Two short heated springs lie across the palm of a prosthetic hand and roll its thumb. This part anchors them, guides their moving clips and keeps them off the soft skin.

Datum: wrist centre; x toward the thumb, z toward the fingers.
- It is glued to the hand's flat palm face, y = −7. That has a 1.7 mm hole at x = −19.5, z = 22.2 and a slot 1.7 × 2.3, long in z, at x = −19.5, z = 29.8; both are 1.7 deep.
- The springs run along x at y = −8.9, z = 22.2 and 29.8. Each has two 0.5 mm wires, 3.3 apart in z, whose 1.8 mm ferrules bear at x = −20.5.
- One pulls 8.8 N while the other drags 2.5 N, both toward +x. They reach 90 °C.
- Clips, 6.4 wide (z) and 3.4 high, slide 7 mm.
- Room: y to −12, x to 2, z from 17 to 35.

Yearly need: 20.

One piece does all three jobs: a box open toward the palm face, with a comb at one end and a channel for each clip.

The comb is 2 mm thick. Its four slots, 0.7 mm wide, pass the wires but stop the 1.8 mm ferrules, and they open toward the face, so complete springs drop in. The channels are 6.8 mm wide and leave 0.2 mm round each clip. A 0.8 mm wall parts them, and a 0.8 mm roof keeps the skin away; the outside ends at y = −11.6.

Glue takes the pull: under the comb alone it has 23 mm², so 11.3 N is 0.5 MPa in shear. It also holds the comb down. The springs pull 1.9 mm off the face, and the comb's middle is 20.5 mm from the far end, so the lift there is 11.3 × 1.9 / 20.5 = 1.0 N.

Two pegs of 1.5 mm under the comb, loose in their openings, back the glue up against the pull. Each lies in line with one spring, so if the glue gave, the hot spring's peg would bear 8.8 N: over its section of 1.77 mm² that is 5.0 MPa in shear. One fits the round hole and places the part. The other turns it true in the slot, which takes up the error in their distance.

The material is PA12, because hot wire touches it. It is sintered from powder with the channels facing up, so the clips' running faces come out clean.

CAD program (build123d, mm):

```python
"""Roll guard."""

from functools import cache
from build123d import *

COVER_THICK = 0.8
CARPAL_Y = (-7, 10.5)
ROLL_Y, ROLL_Z, ROLL_ANCHOR_X = -8.9, (22.2, 29.8), -20.5
ROLL_CLIP, ROLL_PLAY = (6.4, 3.4, 5), 0.2
ROLL_GUARD_X, ROLL_PEGS = 1, ((-19.5, 22.2), (-19.5, 29.8))  # where the guard ends; x and z of its pegs
COIL_APART = 1.65
COMB = 2
COMB_SLOT = 0.7
CUT = Mode.SUBTRACT


def both(half):
    return -half, half


def block(x, y, z, mode=Mode.ADD):
    """A box between two values on each axis."""
    with Locations(tuple((a + b) / 2 for a, b in (x, y, z))):
        Box(*(abs(b - a) for a, b in (x, y, z)), mode=mode)


def cylinder(start, end, d):
    way = Vector(end) - Vector(start)
    return Solid.make_cylinder(d / 2, way.length, Plane(start, z_dir=way))


def pegs(lines, d, mode=Mode.ADD):
    """Cylinders, or holes, each between two points."""
    add([cylinder(start, end, d) for start, end in lines], mode=mode)


def rounded(x, y, z, radius, axis):
    """A box with its edges along one axis rounded."""
    solid = Solid.make_box(*(abs(b - a) for a, b in (x, y, z)), Plane(tuple(min(s) for s in (x, y, z))))
    return solid.fillet(radius, solid.edges().filter_by(axis))


ROLL_HALF = ROLL_CLIP[0] / 2 + ROLL_PLAY
ROLL_TOP = ROLL_Y - ROLL_CLIP[1] / 2 - ROLL_PLAY


def roll_guard_outline(play=0):
    x, z = (ROLL_ANCHOR_X - play, ROLL_GUARD_X + play), (ROLL_Z[0] - ROLL_HALF - 1 - play, ROLL_Z[1] + ROLL_HALF + 1 + play)
    return rounded(x, (ROLL_TOP - COVER_THICK - play, CARPAL_Y[0]), z, 0.8, Axis.Y)


@cache
def make_roll_guard():
    """Heat-proof comb and channels of the roll actuators: it anchors them, guides their clips and keeps them off the skin."""
    floor = CARPAL_Y[0]
    with BuildPart() as part:
        add(roll_guard_outline())
        with Locations(*((0, 0, z) for z in ROLL_Z)):
            block((ROLL_ANCHOR_X + COMB, ROLL_GUARD_X), (ROLL_TOP, floor), both(ROLL_HALF), CUT)
            with Locations(*((0, 0, t) for t in both(COIL_APART))):
                block((ROLL_ANCHOR_X, ROLL_ANCHOR_X + COMB), (ROLL_Y - COMB_SLOT / 2, floor), both(COMB_SLOT / 2), CUT)
        pegs([((x, floor, z), (x, floor + 1.4, z)) for x, z in ROLL_PEGS], 1.5)
    return part.part


result = make_roll_guard()
```
